This piece joins the two leaf springs of a prosthetic foot at the toe, the only place where they are joined.

- Datum: x = 0 on the leg's axis, toward the toes.
- Lower leaf: glass laminate with a flat top. Its tip is a half circle of 28 mm radius about x = 140, and it is about 55 mm wide at x = 112.
- Upper leaf: the same round tip, but with its sides cut to about 54 mm apart. Its underside is flat and parallel ahead of x = 116 and curves upward behind that.
- Another small part lies between the leaves up to x = 103.
- Load: 1,200 N of compression at x = 140 at every toe-off. The leaves also twist slightly against each other on uneven ground. At every heel strike 1,200 N push up the lower leaf's free heel end, at x = -37. A rubber bumper under the upper leaf takes part of this; the rest bends the lower leaf and levers at this joint.
- It sits inside a closed foot cover, with some damp.
- 300 a year.

A hard joint would force both leaves to twist as one and would peel at its rear edge. I therefore bond them through an elastic layer: natural rubber, laser-cut from 2 mm sheet, since the piece is flat and needs no mould.

The pad follows the lower leaf's outline, 0.5 mm inside it, so that no rubber stands out beyond that leaf. The upper leaf is a little narrower, and near x = 140 the pad shows about 0.35 mm past each of its sides, which does no harm. It runs from x = 112 to the tip, a little over 55 mm. That gives about 2,700 mm² of glued face, and toe-off presses it with only 1,200 / 2,700 = 0.44 MPa. Heel strike is harder on the glue, because the lower leaf then levers at the joint and pulls on part of the pad. I have no figure for that pull. So the laminate is abraded, the rubber is chlorinated and both are glued with two-part polyurethane, and a whole foot must pass a cyclic load on its heel before any is worn. Its rear end lies close to where the upper leaf begins to curve away, so nearly the whole face meets flat laminate. The two rear corners are rounded at 2 mm, because a sharp corner is where a glued sheet starts to lift.

CAD program (FreeCAD, mm):

```python
"""Toe pad."""

from math import sqrt

import FreeCAD as App
import Part
from FreeCAD import Vector

HEEL_X, HEEL_R, TOE_X, TOE_R = -37, 24, 140, 28  # centres and radii of the keel's round ends
PAD_T, PAD_X, PAD_INSET = 2, 112, 0.5
KEEL_BACK, KEEL_FRONT = HEEL_X - HEEL_R, TOE_X + TOE_R


def keel_plan(grow=0):
    """Outline of the sole spring from above."""
    lean = (TOE_R - HEEL_R) / (TOE_X - HEEL_X)
    (a, b), (c, d) = ((x - (r + grow) * lean, (r + grow) * sqrt(1 - lean**2)) for x, r in ((HEEL_X, HEEL_R), (TOE_X, TOE_R)))
    edges = [
        Part.Arc(Vector(a, b, 0), Vector(KEEL_BACK - grow, 0, 0), Vector(a, -b, 0)).toShape(),
        Part.LineSegment(Vector(a, -b, 0), Vector(c, -d, 0)).toShape(),
        Part.Arc(Vector(c, -d, 0), Vector(KEEL_FRONT + grow, 0, 0), Vector(c, d, 0)).toShape(),
        Part.LineSegment(Vector(c, d, 0), Vector(a, b, 0)).toShape(),
    ]
    return Part.Face(Part.Wire(edges))


pad = keel_plan(-PAD_INSET).extrude(Vector(0, 0, PAD_T))
toe_end = Part.makeBox(KEEL_FRONT - PAD_X, 2 * TOE_R, PAD_T, Vector(PAD_X, -TOE_R, 0))
pad = pad.common(toe_end).Solids[0]

# upright edges at the back of the pad
corners = [
    e for e in pad.Edges
    if abs(e.CenterOfMass.x - PAD_X) < 1e-3 and abs(e.CenterOfMass.z - PAD_T / 2) < 1e-3
]
pad = pad.makeFillet(PAD_T, corners)

result = pad
Part.show(result)
```
